A glove curls the thumb with an air bellows along its back. This piece of covering joins the cuff, the index finger's back and the thumb's tip. Datum: the fold line between hand and thumb, y along it toward the fingertips, x toward the little finger. The thumb's flank drops 50° on the negative side.

What it has to do:
- Meet the cuff at y = 77.5, from x = -22 on the flank to x = 20.4 on the hand, where the cuff's edge has risen to y = 79.3.
- Meet the index back from (20.4, 79.3) to (21, 88).
- Meet the 30 mm wide tip panel on the flank, from (-27.2, 87.5) to (-0.7, 101.6).
- Carry one bellows holder at (-13, 85.7) on the flank, turned 14° toward the thumb's side, on two 3 mm pegs 6 mm apart.
- Take a 20 mm strap, sewn on at x = 10.3.
- Pass on 16 N from the bellows, and bend with the thumb each cycle.

Neighbouring cloth is 2 mm thick. 20,000 a year.

The piece has to bend with the thumb yet hold a bellows that pushes with 16 N. Faced foam fabric does both. I use 2 mm, the same as its neighbours, so that the edges butt flush and no ridge lies on the joint.

It is die-cut flat with its two peg holes, then creased. The crease has a 4 mm inside radius and runs only from y = 77.5 to 88, where hand and thumb part. Beyond that the flank runs on alone to the tip panel.

The shortest loaded seam is the one to the cuff on the flank. It is 19.2 mm long, so it carries 16 / 19.2 = 0.8 N/mm. The holder stands 8 mm beyond that seam, which keeps the punched holes out of the stitching.

The part in build123d (millimetres):

```python
"""Thumb back, built in the glove's axes: the brief's datum on the fold line (FOLD) lies at x = -31, y = -24 there, turned 20° anticlockwise seen from above."""

import math
from build123d import *

CLOTH = 2
THUMB_ROLL, THUMB_FOLD_R = 50, 4
FOLD = Pos(-31, -24) * Rot(0, 0, 20)  # y runs along the fold between the back and the thumb's flank
FLANK = FOLD * Rot(0, -THUMB_ROLL, 0)
FOLD_TANGENT = (THUMB_FOLD_R + CLOTH) * math.tan(math.radians(THUMB_ROLL / 2))
PITCH = 13.5  # from clip to clip
BOW = 7  # by which a fold group gives sideways where its digit curves
DIGITS = {
    "Thumb": dict(plane=FLANK, base=(-10.5, 45.5), heading=-7, bows=(1, 1, 1, 1, 1, 0), hinges=4, curl=110, width=30, depth=21, reach=16),
    "Index": dict(plane=Location(), base=(-30.5, 53.5), heading=8, bows=(0, 0, 0, 0, 0, 0, 0), hinges=6, curl=190, width=26, depth=17, reach=20),
    "Middle": dict(plane=Location(), base=(-6.5, 63.5), heading=-1.5, bows=(0, 0, -1, -1, 0, 0, 0), hinges=6, curl=190, width=25, depth=17, reach=22),
    "Ring": dict(plane=Location(), base=(15, 52.5), heading=-15, bows=(1, 0, -1, -1, 0, 0, 0), hinges=6, curl=190, width=25, depth=17, reach=18),
    "Little": dict(plane=Location(), base=(32.5, 46.5), heading=-17, bows=(0, 0, -1, -1, 0, 0), hinges=6, curl=170, width=24, depth=17, reach=16),
}
FINGERS = ("Index", "Middle", "Ring", "Little")
PANELS = ("cuff", "back", "knuckle", "tip")
SEAM = 5  # a finger's seams lie this far past their clips, the thumb's as far before
PEG_D = 3
PEG_PITCH = 6
SEAT_PLATES = (0.5, 0.5 + PEG_PITCH)
CUFF_LEFT = (2, 31, 77.5)  # along the fold: wrist edge, end of the wrap, top
CUFF_SEAMS = {"Index": [(-39, 57.5), (-28, 59), (-19.5, 55.5)], "Middle": [(-11, 52.5), (-2, 52.5), (5, 56)], "Ring": [(13, 58.5), (25.5, 55)], "Little": [(31, 52.5), (42, 49)]}
CUFF_TOP = [point for points in CUFF_SEAMS.values() for point in points]
WEB_END = 88  # along the fold


def at(place, x=0, y=0, z=0):
    return (place * Pos(x, y, z)).position


def way(place, x=0, y=0, z=0):
    return at(place, x, y, z) - place.position


def xy(place, x=0, y=0):
    return tuple(at(place, x, y))[:2]


def folded(run):
    """The section of cloth that starts along x under the axis: rows of flat length, bend to the right, inside radius."""
    place, outer, inner = Location(), [], []
    for length, angle, radius in run:
        ahead = place * Pos(length, 0)
        if length:
            outer.append(Edge.make_line(at(place), at(ahead)))
            inner.append(Edge.make_line(at(place, 0, -CLOTH), at(ahead, 0, -CLOTH)))
        place = ahead
        if angle:
            centre = -radius - CLOTH if angle > 0 else radius
            arc = [place * Pos(0, centre) * Rot(0, 0, -angle * f) * Pos(0, -centre) for f in (0, 0.5, 1)]
            outer.append(Edge.make_three_point_arc(*(at(p) for p in arc)))
            inner.append(Edge.make_three_point_arc(*(at(p, 0, -CLOTH) for p in arc)))
            place = arc[-1]
    ends = [Edge.make_line(at(p), at(p, 0, -CLOTH)) for p in (Location(), place)]
    return Face(Wire(outer + inner + ends)), place


def stations(digit):
    """Collar, clips and tip seat in the digit's plane, each square to the bellows there."""
    places = [Pos(DIGITS[digit]["base"]) * Rot(0, 0, DIGITS[digit]["heading"])]
    for bow in DIGITS[digit]["bows"]:
        half = Rot(0, 0, bow * BOW / 2)
        places.append(places[-1] * half * Pos(0, PITCH) * half)
    return places


def plates(digit):
    """The backing plates: the number of each one's holder, and its place. A clip has one, collar and tip seat have two."""
    places = stations(digit)
    rows = [(-PEG_PITCH, 0), *[(0,)] * (len(places) - 2), SEAT_PLATES]
    return [(k, place * Pos(0, y)) for k, (place, row) in enumerate(zip(places, rows)) for y in row]


def holders(digit, panel):
    """The numbers of the digit's holders that stand on the cuff, its back, its knuckle panel or its tip panel."""
    count = len(stations(digit))
    if digit in FINGERS:
        starts = (0, int(digit != "Middle"), count - 4, count - 2, count)
    else:
        starts = (0, 3, 4, 4, count)
    k = PANELS.index(panel)
    return range(starts[k], starts[k + 1])


def peg_holes(digit, panel, frame=Location()):
    """Where that panel is punched, seen from a frame in the digit's plane."""
    return [xy(frame.inverse() * place, side * PEG_PITCH / 2) for k, place in plates(digit) if k in holders(digit, panel) for side in (-1, 1)]


def seam(digit):
    return SEAM if digit in FINGERS else -SEAM


def tip_start(digit):
    """Where the digit's tip panel starts, in the digit's plane."""
    return stations(digit)[-1] * Pos(0, seam(digit) - 2 * PITCH)


def add_peg_holes(digit, panel, frame=Location()):
    with Locations(*peg_holes(digit, panel, frame)):
        Cylinder(PEG_D / 2, CLOTH, align=(Align.CENTER, Align.CENTER, Align.MAX), mode=Mode.SUBTRACT)


THUMB_WEB = [xy(FOLD, FOLD_TANGENT, CUFF_LEFT[2]), CUFF_TOP[0], xy(FOLD, 21, WEB_END), xy(FOLD, FOLD_TANGENT, WEB_END)]
THUMB_SEAM = [(-22, CUFF_LEFT[2]), (-FOLD_TANGENT, CUFF_LEFT[2])]
THUMB_FLANK = [*THUMB_SEAM, (-FOLD_TANGENT, WEB_END + 8), *(xy(tip_start("Thumb"), side * DIGITS["Thumb"]["width"] / 2) for side in (1, -1))]
ACROSS_FOLD = Plane(origin=(FOLD_TANGENT, 0, 0), x_dir=(-1, 0, 0), z_dir=(0, 1, 0))


def add_fold(start, end):
    """The bend between the back and the thumb's flank."""
    section = folded([(0, THUMB_ROLL, THUMB_FOLD_R)])[0]
    extrude(FOLD * ACROSS_FOLD.offset(start).location * section, amount=end - start, dir=way(FOLD, y=1))


def add_panel(place, outline):
    """A flat stretch of cloth under the plane of place."""
    extrude(place * Face(Wire.make_polygon(outline)), amount=CLOTH, dir=way(place, z=-1))


with BuildPart() as back:
    add_panel(Location(), THUMB_WEB)
    add_fold(CUFF_LEFT[2], WEB_END)
    add_panel(FLANK, THUMB_FLANK)
    with Locations(FLANK):
        add_peg_holes("Thumb", "back")

result = back.part
```
